- Joins gearbox, wheel bearings, slides and springs of one sprung drive wheel in a driverless tug; it moves up and down with the wheel.
- Datum: the wheel's axle, and the gearbox's mounting face, with x outward from it.
- Gearbox, inside: 60 mm pilot, 4 long; four M6 on a 90 circle at 45°.
- Bearing housing, outside: 60 mm spigot, 4 long; 104 flange; the same four screws.
- Slide carriages: 155 each side of the axle, faces at x = 8, four M5 at 38 across by 30 up, 61.4 tall.
- Spring tongues: 10 thick with 24 wide tabs, 100 each side of the axle, from 10 to 20 below it. Each spring presses with up to 244 N at x = 65.
- Wheel: up to 580 N at x = 76.
- Room: 56 above the axle, 55 below, 200 to each side.
- 240 a year.

Everything bolts to one upright plane, so a plate is the natural form: 10 mm S235, laser-cut. A 364 × 64 beam reaches both carriages, and a 104 mm disc in the middle backs the bearing housing.

One 60 mm bore centres the gearbox from inside and the housing from outside. The plate is 9.5 mm thick there, so the two 4 mm spigots leave 1.5 mm between them.

The wheel's load acts 71 mm from the plate's middle and twists it: 580 × 71 = 41 N m, half to each side. On 64 × 10 that is about 11 MPa.

Welding in the spring tongues can pull the plate out of flat. The carriages' seats are therefore milled 2 mm deep, and the bore finished, after welding and in one clamping. This alone does not set the axle square to the slides: the housing's 104 mm flange does that, and 0.1 mm of warp across the face under it would tilt the axle by 1 mm in a metre. In the same clamping, with the disc's gearbox side resting on the fixture, that face is therefore milled clean over a 106 mm circle, down to x = 9.5. Housing, axle and wheel sit 0.5 mm further in for it. That leaves 0.5 mm between the axle's shoulder and the gearbox's hollow shaft, so the seat goes no deeper.

The part in build123d (millimetres):

```python
"""Drive carrier. The origin is the brief's datum, but z is the brief's x, outward along the axle; here x runs along the beam and y is up."""

import math
from build123d import *

CLEAR = {3: 3.4, 4: 4.5, 5: 5.5, 6: 6.6, 8: 9, 10: 11}
THICK_PLATE = 10
TAB = 24
TAB_PLAY = 0.2
WALL_X = 140
WHEEL_D = 150
AXLE_Z = WHEEL_D / 2
CARRIER_X, CARRIER_HEAD, CARRIER_BEAM, CARRIER_PAD = 107, 104, (364, 64), 54
SLIDE_Y = 155
SLIDE_H = 24
RAIL_PAD_PROUD = 1
CARRIAGE_HOLES = (38, 30)
SPIGOT = 60
FLANGE_SEAT = (106, 0.5)  # under the bearing housing's flange: diameter, depth
GEARBOX_PCD = 90
SPRING_AT = (172, 100)
LUG_Z = 55
LOW = (Align.CENTER, Align.CENTER, Align.MIN)
SIDES = (1, -1)
SLIDE_X = WALL_X - RAIL_PAD_PROUD  # the rails' seats
CARRIAGE_X = SLIDE_X - SLIDE_H


def grid(dx, dy, at=(0, 0)):
    return [(at[0] + i * dx / 2, at[1] + j * dy / 2) for i in SIDES for j in SIDES]


def ring(pcd, count, start):
    return [(pcd / 2 * math.cos(a), pcd / 2 * math.sin(a)) for a in (math.radians(start + 360 * k / count) for k in range(count))]


def circles(points, d, mode=Mode.SUBTRACT):
    """Round holes in the sketch that is being drawn."""
    with Locations(*points):
        Circle(d / 2, mode=mode)


def slots(points, width, high):
    """Slots for the spring tongues' tabs."""
    with Locations(*points):
        Rectangle(width + TAB_PLAY, high + TAB_PLAY, mode=Mode.SUBTRACT)


GEARBOX_BOLTS = ring(GEARBOX_PCD, 4, 45)
CARRIAGE_SCREWS = [p for s in SIDES for p in grid(*CARRIAGE_HOLES, (s * SLIDE_Y, 0))]


def carrier_blank():
    with BuildPart() as blank:
        with BuildSketch():
            RectangleRounded(*CARRIER_BEAM, 5)
            Circle(CARRIER_HEAD / 2)
            circles([(0, 0)], SPIGOT)
            circles(GEARBOX_BOLTS, CLEAR[6])
            circles(CARRIAGE_SCREWS, CLEAR[5])
            slots([(s * SPRING_AT[1], LUG_Z + THICK_PLATE / 2 - AXLE_Z) for s in SIDES], TAB, THICK_PLATE)
        extrude(amount=THICK_PLATE)
    return blank.part


with BuildPart() as carrier:
    add(carrier_blank())
    with Locations(*[(s * (CARRIER_BEAM[0] - CARRIER_PAD) / 2, 0, CARRIAGE_X - CARRIER_X) for s in SIDES]):  # milled seats for the carriages
        Box(CARRIER_PAD, CARRIER_BEAM[1], THICK_PLATE, align=LOW, mode=Mode.SUBTRACT)
    with Locations((0, 0, THICK_PLATE - FLANGE_SEAT[1])):  # the housing's seat, milled in the same clamping: it sets the axle square to the slides
        Cylinder(FLANGE_SEAT[0] / 2, THICK_PLATE, align=LOW, mode=Mode.SUBTRACT)

result = carrier.part
```
